A soft suction cup needs a firm thread to hang from. This fitting sits in the cup's neck, which is moulded round it. Datum: the fitting's top face.

- An M6 stud enters 8 mm from the top. A sealing ring, 6 mm inside and 10 mm outside, is squeezed between the stud's flange and the top face.
- The neck's top is 4.5 mm below the datum. The neck is 13.5 mm in outside diameter, with a 16 mm collar at its top, and ends 18 mm below the datum.
- Under the fitting the neck has a 7 mm air hole, whose edge must be covered by the fitting's foot.
- The cup pulls with up to 32 N.
- The fitting is tightened with a spanner and may not turn in the neck.
- Air passes through it to the cup.
- 20,000 a year.

Free-cutting brass, C360, turns and taps quickly, and hexagon bar brings the spanner flats with it. I use 14 mm bar and turn the corners to 14.6 mm, so the head doesn't overhang the collar it sits on. With its 2 mm edge radius, the top keeps a flat 10.6 mm across, enough for the 10 mm ring. The flats left are about 4 mm wide, so this head takes light tightening only.

The shank is 9.5 mm, leaving 2 mm of soft wall in the neck. It ends 16 mm down, and its foot covers the 7 mm air hole.

A 5 mm hole runs right through for air. The M6 tapping goes 12 mm deep, with 9.5 mm of full thread for the 8 mm stud. The anchor groove, 1.5 mm wide and 7.5 mm in diameter, starts at 13 mm, below the thread, where 1.25 mm of brass remains. At 32 N its flank presses the cup with 1.2 N/mm². A knurl rolled on the shank, not drawn, stops turning.

The part in CadQuery (millimetres):

```python
"""Small insert. Drilled through, and tapped from the port."""

import math
import cadquery as cq

# Sizes of the brass insert: diameters, and depths below its top face.
flats = 14
crest = 14.6  # the corners of the hexagon are turned down to it
edge = 2  # radius round the top of the turned head
hexagon = 4.5  # its length; below it the insert is round
shank = 9.5  # knurled against turning
length = 16
thread = 6
tap_drill = 5
mouth = 6.8  # of the countersink
groove = 7.5
groove_width = 1.5
groove_depth = 13  # to the upper flank of the groove

SMALL_THREAD_DEPTH = 12  # to the tip of the tap; the thread is full for 9.5
FOOT_CHAMFER = 0.3


def turned_head():
    """What the lathe leaves of the hexagon's corners: a crest with a rounded edge."""
    return (
        cq.Workplane("XY")
        .circle(crest / 2)
        .extrude(-hexagon)
        .faces(">Z")
        .edges()
        .fillet(edge)
    )


def insert_outside():
    """A hexagon head below z = 0, with a round shank and an anchor groove where it is buried."""
    head = (
        cq.Workplane("XY")
        .polygon(6, flats / math.cos(math.radians(30)))
        .extrude(-hexagon)
        .intersect(turned_head())
    )
    foot = (
        cq.Workplane("XY", origin=(0, 0, -hexagon))
        .circle(shank / 2)
        .extrude(hexagon - length)
        .faces("<Z")
        .edges()
        .chamfer(FOOT_CHAMFER)
    )
    ring = (
        cq.Workplane("XY", origin=(0, 0, -groove_depth))
        .circle(shank)
        .circle(groove / 2)
        .extrude(-groove_width)
    )
    return head.union(foot).cut(ring)


result = (
    insert_outside()
    .faces(">Z")
    .workplane(origin=(0, 0, 0))
    .hole(tap_drill)
    .faces(">Z")
    .workplane(origin=(0, 0, 0))
    .cskHole(thread, mouth, 90, depth=SMALL_THREAD_DEPTH)
)
```
